This cover closes the rear of a small outdoor camera housing, which must keep out splashes. We make 60 a year.

From the centre of the housing's rear:
- The rim is 56 mm wide and 52 mm high, with its corners cut at 3 mm.
- Four round pips, 4.6 mm across and 1 mm high, stand at ±22.5 and ±20.5 mm. The cover rests on them, and each takes a 2.2 mm tapping screw.
- A foam seal fills the 1 mm gap between cover and rim.
- The camera's lead, 2.4 mm thick, leaves through the centre in a slit grommet made for a 7 mm hole in a 2 mm wall. Its 5 x 2.8 mm plug goes through first.

The housing tilts between two fixed plates 56 mm apart, and the cover must not rub on them.

The grommet settles the thickness: it wants a 2 mm wall, so the cover is a plain 2 mm plate. I print it in black PA12, since 60 a year can simply join other nylon parts in a build.

It is 55.4 mm wide, 0.3 mm short of the housing on each side, so it cannot touch the plates as the camera tilts. The height stays at 52 mm and the corners follow the rim.

Four 2.4 mm holes let the tapping screws through to the pips. Since the cover lands on the pips, the screws set the seal's squeeze by themselves, however hard they are driven. The 7 mm hole in the middle passes the plug's 5.7 mm diagonal before the grommet goes in round the lead.

The part in CadQuery (millimetres):

```python
"""Camera back."""

import cadquery as cq

PLATE = 2
PORT_D = 7
CHEEK_X = 28
CAMERA_HALF = 26
CAMERA_SCREWS = (45, 41)


def camera_cover(screw_hole, lead_hole):
    return (
        cq.Workplane("XY")
        .rect(2 * (CHEEK_X - 0.3), 2 * CAMERA_HALF)
        .extrude(PLATE)
        .edges("|Z")
        .chamfer(3)
        .cut(
            cq.Workplane("XY")
            .rarray(*CAMERA_SCREWS, 2, 2)
            .circle(screw_hole / 2)
            .extrude(PLATE)
        )
        .cut(cq.Workplane("XY").circle(lead_hole / 2).extrude(PLATE))
    )


result = camera_cover(2.4, PORT_D)
```
